Each leg of a six-legged toy is worked by one bar. It starts at a moving ring inside the body, passes through the hollow thigh and ends at the top of the shin. It must rock the thigh up and down and also steer the shin.

Positions at mid-stroke, from the centre of the ring's socket, outward and up:
- Ring socket: spherical, 5.84 mm in diameter, at (0, 0).
- Thigh pin: 3 mm steel, crosswise, at (31.8, -5.6). It has to move about 5 mm each way along the bar while it carries load across it.
- Shin pin: 3 mm steel, crosswise, at (95.7, 16.4), free to turn.
- Side room: 4.0 mm between the bosses at both pins, 4.2 mm at a window 19.5 mm from the socket.

Load at the socket, with the robot's weight on one leg: 37 N vertical, or 26 N sideways from foot friction. 82 cycles a minute. We need 600,000 a year.

The bar is a lever: 37 N at the socket bends it over the thigh pin, 31.8 mm away. The side room limits its thickness, so the strength has to come from depth.

I make it 3.6 mm thick and 9.6 mm deep round the thigh pin. With the slot taken out, 37 x 31.8 = 1,180 N mm gives about 22 MPa there. The pin also bends the one rail of the slot that it presses on, 3.2 mm deep and held at both ends: 37 x 95.7 / 63.9 = 55 N, and 55 x 15.4 / 8 = 106 N mm adds about 17 MPa, so the rail sees about 39 MPa. The slim neck beside the ball sees about 27 MPa. Sideways, 26 N at the window gives about 28 MPa. PA6-GF30, which breaks at about 100 MPa even when moist, carries both and is stiff enough that little stride is lost in flexing. It is injection moulded in a two-plate mould, with the parting down the middle of the thickness.

The inner end is a 5.6 mm ball on a neck that thickens toward the blade. A 1.6 mm hole cores the ball. The slot is 3.2 x 15.4 mm and lets the pin move 6.2 mm each way. The outer eye has a 3.2 mm bore in a 7.6 mm boss. Between slot and eye the blade bends upward to reach the shin pin.

The model, in CadQuery:

```python
"""Upper ring link."""

import math
import cadquery as cq

DRAFT = 1.0
PIN_RUN = 3.2
MID_LIFT, MID_KNEE = 6.3, 2  # a leg at half stroke
HIP_R, HIP_Z = 37, 93  # swing and lift axes cross here
BALL_R = 17.5
BALL_D = 5.6
UPPER_RING_Z = 106
KNEE, GUIDE_PIN = (84, -9), (13, 6)
ROD_T, ROD_DEPTH, SLOT_TILT, SLOT_L = 3.6, 9.6, 6, 15.4
TOP_PIVOT = (-4, 30)


def taper(length, draft=DRAFT):
    return abs(length) * math.tan(math.radians(draft))


def turned(point, angle, about=(0, 0)):
    c, s = math.cos(math.radians(angle)), math.sin(math.radians(angle))
    return about[0] + point[0] * c - point[1] * s, about[1] + point[0] * s + point[1] * c


def contour(corners, z=0, inset=0):
    """The closed outline through corners (x, y, radius), moved inward by inset."""
    if sum(a[0] * b[1] - a[1] * b[0] for a, b in zip(corners, corners[1:] + corners[:1])) < 0:
        corners = corners[::-1]
    count, points = len(corners), [cq.Vector(c[0], c[1], z) for c in corners]
    ways = [points[(k + 1) % count] - points[k] for k in range(count)]
    units = [w.normalized() for w in ways]
    bends = [math.atan2(units[k - 1].cross(units[k]).z, units[k - 1].dot(units[k])) for k in range(count)]
    radii = [c[2] if len(c) > 2 else 0 for c in corners]
    legs = [r * math.tan(abs(b) / 2) for r, b in zip(radii, bends)]
    room = [min(1, (ways[k].Length - 0.1) / max(legs[k] + legs[(k + 1) % count], 1e-9)) for k in range(count)]
    runs = []
    for k, bend in enumerate(bends):
        before, after = units[k - 1], units[k]
        inward = cq.Vector(-before.y - after.y, before.x + after.x, 0).normalized()
        corner = points[k] + inward * (inset / math.cos(bend / 2))
        r = radii[k] and max(radii[k] * min(room[k - 1], room[k]) - math.copysign(1, bend) * inset, 0.2)
        leg, sag = r * math.tan(abs(bend) / 2), math.copysign(r / math.cos(bend / 2) - r, bend)
        runs.append((corner - before * leg, corner + inward * sag, corner + after * leg) if r else (corner,))
    edges = []
    for run, following in zip(runs, runs[1:] + runs[:1]):
        if len(run) == 3:
            edges.append(cq.Edge.makeThreePointArc(*run))
        edges.append(cq.Edge.makeLine(run[-1], following[0]))
    return cq.Wire.assembleEdges(edges)


def slab(corners, height, draft=DRAFT):
    """An outline drawn up from the middle plane, narrowing by its draft."""
    wires = [contour(corners), contour(corners, height, taper(height, draft))]
    return cq.Workplane(obj=cq.Solid.makeLoft(wires, True))


def stub(at, d, height, draft=DRAFT):
    """A round pin up from the middle plane, narrowing by its draft."""
    return cq.Workplane(obj=cq.Solid.makeCone(d / 2, d / 2 - taper(height, draft), height, cq.Vector(at[0], at[1], 0)))


def top_pivot(lift, knee):
    return turned(turned(TOP_PIVOT, knee, KNEE), lift)


def local(p):
    return p[0] - ball[0], p[1] - ball[1]


def slot(along, across):
    return turned((along, across), SLOT_TILT, pin)


ball = (BALL_R - HIP_R, UPPER_RING_Z - HIP_Z)
pin, bend, eye = local(turned(GUIDE_PIN, MID_LIFT)), local(turned((58, 9.5), MID_LIFT)), local(top_pivot(MID_LIFT, MID_KNEE))
h, waist = ROD_DEPTH / 2, -2.6
blade = [(5.4, -2, 0), (10, -3, 4), (19, waist - 4.4, 8), (*slot(-6, -h), 8), (*slot(9, -h), 8), (bend[0] + 1, bend[1] - 3.2, 15), (eye[0] + 2, eye[1] - 3, 0),
         (eye[0] - 1.5, eye[1] + 3, 0), (bend[0] - 1, bend[1] + 3.2, 15), (*slot(9, h), 8), (*slot(-7, h), 8), (19, waist + 3.8, 8), (10, 2.6, 4), (5.4, 2, 0)]

# the neck thickens toward the blade
neck = slab([(1, -1.15), (6, -1.95), (6, 1.95), (1, 1.15)], ROD_T / 2).intersect(
    cq.Workplane("XZ").polyline([(0, -0.95), (7, -2.05), (7, 2.05), (0, 0.95)]).close().extrude(3, both=True)
)
half = neck.union(slab(blade, ROD_T / 2)).union(stub(eye, 7.6, ROD_T / 2))

cores = (
    slab([(*slot(a * SLOT_L / 2, b * PIN_RUN / 2), 1.5) for a, b in ((-1, -1), (1, -1), (1, 1), (-1, 1))], 2, -DRAFT)
    .union(stub(eye, PIN_RUN, 2, -DRAFT))
    .union(stub((0, 0), 1.6, 3, -DRAFT))  # cores the ball
)

rod = (
    cq.Workplane("XY")
    .sphere(BALL_D / 2)
    .rotate((0, 0, 0), (0, 0, 1), 180)
    .union(half)
    .union(half.mirror("XY"))
    .cut(cores)
    .cut(cores.mirror("XY"))
)

result = rod
```
